This hub passes up to 15.6 Nm from a motor shaft to the sliding disc of its holding brake; 12,000 are needed a year. It stands on a 25.02 mm shaft seat, between a shoulder (our zero) and a circlip 21.5 mm behind it, over an 8 x 7 x 18 key whose top is 15.5 mm from the axis. The disc's toothed bore lies from 13.5 to 22 mm. It has 18 spaces, 49.3 mm across their bottoms and 44.3 across the lands, each 5.64 mm wide at 44 mm diameter and narrowing outward with flanks at 30 degrees. The disc comes on blind from the rear while the shaft is turned, must slide freely, and may rock by up to 1.3 degrees.

The teeth can be pressed to shape, so the hub is sintered steel, with its bore sized afterwards.

It has 18 teeth, 44 mm at the root and 49 at the tip, which leave 0.12 mm on each flank. That is 0.24 mm at a radius of 23 mm, or 0.6 degrees. The teeth cover only the rear 9 mm, where the disc runs; the rest is a plain 38 mm barrel that lengthens the grip on shaft and key.

Because the disc arrives blind, the first 1.5 mm of each tooth is pointed: 0.9 mm slimmer on each flank and 0.8 mm lower at its end. The 25 mm bore presses on with 0.02 mm. The keyway clears the key's top by 0.3 mm and leaves 2.7 mm of barrel outside its corners. At 15.6 Nm the teeth share 15,600 / 23.25 = 670 N.

CAD program (build123d, mm):

```python
"""Brake hub. z = 0 is the rear end, at the circlip, where the teeth are pointed; the shaft's shoulder is at z = 21.5."""

import math
from build123d import *

KEY_FIT = 0.02                  # the keyway is this much wider than the key


def polar(radius, angle):
    return radius * math.cos(math.radians(angle)), radius * math.sin(math.radians(angle))


def slope(length, angle):
    return length * math.tan(math.radians(angle))


SPLINE_TEETH, SPLINE_ROOT, SPLINE_TIP, SPLINE_FOOT, SPLINE_FLANK = 18, 44, 49, 5.4, 30
HUB_NOSE = (1.5, 0.9, 0.8)
PUNCH_LAND = 0.15
HUB_L = 21.5
HUB_D = 38
SPLINE_L = 9
HUB_KEY, HUB_KEY_DEPTH = (8, 7, 18), 4           # DIN 6885 for a shaft of 25
HUB_SEAT_D = 25


def outline(corners, plane=Plane.XY):
    """A closed outline through corners (u, v) or (u, v, radius)."""
    with BuildSketch() as sketch:
        Polygon(*[c[:2] for c in corners], align=None)
        for u, v, radius in (c for c in corners if len(c) == 3):
            fillet(sketch.vertices().sort_by_distance((u, v, 0))[0], radius)
    return plane * sketch.sketch


def turned_by(point, angle):
    return polar(math.hypot(*point[:2]), math.degrees(math.atan2(point[1], point[0])) + angle) + tuple(point[2:])


def repeated(half, count):
    """The corners of an outline, from the upper half of its tooth on +X, listed from the outside in."""
    tooth = [(x, -y) for x, y in half[::-1]] + half
    return [turned_by(p, 360 * k / count) for k in range(count) for p in tooth]


def spline_profile(flank=0.0, radial=0.0, z=0):
    """The hub's teeth, grown on each flank and over roots and tips."""
    half = [(r / 2 + radial, SPLINE_FOOT / 2 + flank - slope((r - SPLINE_ROOT) / 2 + radial, SPLINE_FLANK)) for r in (SPLINE_TIP, SPLINE_ROOT)]
    return outline(repeated(half, SPLINE_TEETH), Plane.XY.offset(z))


def hub_keyway():
    with BuildSketch() as keyway:
        Rectangle(HUB_SEAT_D / 2 - HUB_KEY_DEPTH + HUB_KEY[1] + 0.3, HUB_KEY[0] + KEY_FIT, align=(Align.MIN, Align.CENTER))
    return keyway.sketch


bore = HUB_SEAT_D

long, flank, radial = HUB_NOSE
with BuildPart() as hub:
    loft([spline_profile(-flank, -radial), spline_profile(-PUNCH_LAND, -PUNCH_LAND, long)], ruled=True)
    extrude(spline_profile(z=long), amount=SPLINE_L - long)
    Cylinder(HUB_D / 2, HUB_L, align=(Align.CENTER, Align.CENTER, Align.MIN))
    Hole(bore / 2)
    extrude(hub_keyway(), amount=HUB_L, mode=Mode.SUBTRACT)

result = hub.part
```
